A shaft-mounted gearbox is kept from turning by an arm, whose rubber bush is bolted to a side beam. The bush stands off the beam, and you are to fill that distance.

From the beam's face, the bush's near end is at 53 mm. The bush is 14 mm wide, with a 12.5 mm bore and 32 mm outside, and stands 2 mm proud of the arm, which must stay free to move in its rubber. A steel sleeve lines the bore and takes the bolt's clamping force. One M12 bolt passes through the bush and your part into a thread in the beam, tightened to 30 kN. The arm pushes sideways on the middle of the bush with up to 1.7 kN, in both directions. The joint must not open under that. One a machine, 20 a year.

The bolt alone would bend under the side load, so the spacer has to work as a clamped post. At the beam the moment is 1.7 kN x 60 mm = 102 N m.

A tube of 25 mm outside and 13 mm bore has a section modulus of about 1,420 mm³, so that moment brings 72 MPa. The bolt's 30 kN press its 358 mm² with 84 MPa. The pressure is the larger, so the foot stays shut on the beam.

The outside of 25 mm is also less than the bush's 32 mm, so the spacer bears on the bush and can't touch the arm. The bore clears the M12 bolt by 1 mm. It is sawn from S235 tube, faced in the lathe at both ends to 53 mm, and zinc plated. The ends need the care: they must be square within 0.05 mm, since the foot stays shut with only 12 MPa to spare, and a crooked end would use that up.

CAD program (CadQuery, mm):

```python
"""Torque spacer."""

import cadquery as cq

PLATE = 10
BEAM_IN = 450
GEARBOX_X = 385
ARM_BUSH = (12.5, 32, 14)
SPACER_D = 25
SPACER_WALL = 6

TORQUE_BUSH_X = GEARBOX_X + (PLATE - ARM_BUSH[2]) / 2

spacer = (
    cq.Workplane("XY")
    .circle(SPACER_D / 2)
    .circle(SPACER_D / 2 - SPACER_WALL)
    .extrude(BEAM_IN - TORQUE_BUSH_X - ARM_BUSH[2])
)

result = spacer
```
